A 3 mm aluminium deck carries the robot's upper compartment and is held only at its sides and back. It sags too much in the middle. Add a stiffener across its top, one per robot, 3,000 a year.

The datum is the deck's upper face, on the robot's centre line, 38 mm ahead of the axle. Folded flanges leave 385 mm of clear length, half to each side. Cables cross over the stiffener, so it may be 23 mm high at most. Under the deck two rails, 20 mm wide, run fore and aft at 52 mm each side of the centre. Fixings can only be reached from below, beside those rails.

The load is 100 N in the middle, doubled when a wheel drops off a sill. Keep the sag under 1 mm at 100 N. The place is dry and out of sight.

Stiffness within 23 mm of height asks for a closed section. A 20 x 20 x 2 mm square tube in 6063-T6 is a stock size. Sawn to 380 mm and drilled, it needs no tool and no finish.

Its second moment is (20⁴ - 16⁴) / 12 = 7,870 mm⁴. With 100 N in the middle of 380 mm it sags 0.21 mm. A strip of the bare deck 200 mm wide would sag 3.6 mm. At 200 N the moment is 19 N m and the stress 24 MPa.

Thread-forming 4.2 mm screws come up through the deck into 3.3 mm holes in the tube's lower wall. Nobody has to get a nut inside. Four holes, at 32 and 72 mm each side, straddle the two rails and leave 6 mm between a screw's head and the rail. Two more, at 180 mm, hold the ends down.

CAD program (CadQuery, mm):

```python
"""Cross beam."""

import cadquery as cq

PILOT = {2.9: 2.3, 4.2: 3.3}  # holes for thread-forming screws
BEAM = 20
BEAM_WALL = 2
CROSS_BEAM = 380
CROSS_BEAM_HOLES = (-180, -72, -32, 32, 72, 180)

long = CROSS_BEAM
screws = CROSS_BEAM_HOLES

tube = (
    cq.Workplane("YZ", origin=(0, 0, BEAM / 2))
    .rect(BEAM, BEAM)
    .rect(BEAM - 2 * BEAM_WALL, BEAM - 2 * BEAM_WALL)
    .extrude(long / 2, both=True)
)
holes = (
    cq.Workplane("XY")
    .pushPoints([(x, 0) for x in screws])
    .circle(PILOT[4.2] / 2)
    .extrude(BEAM_WALL)
)

result = tube.cut(holes)
```
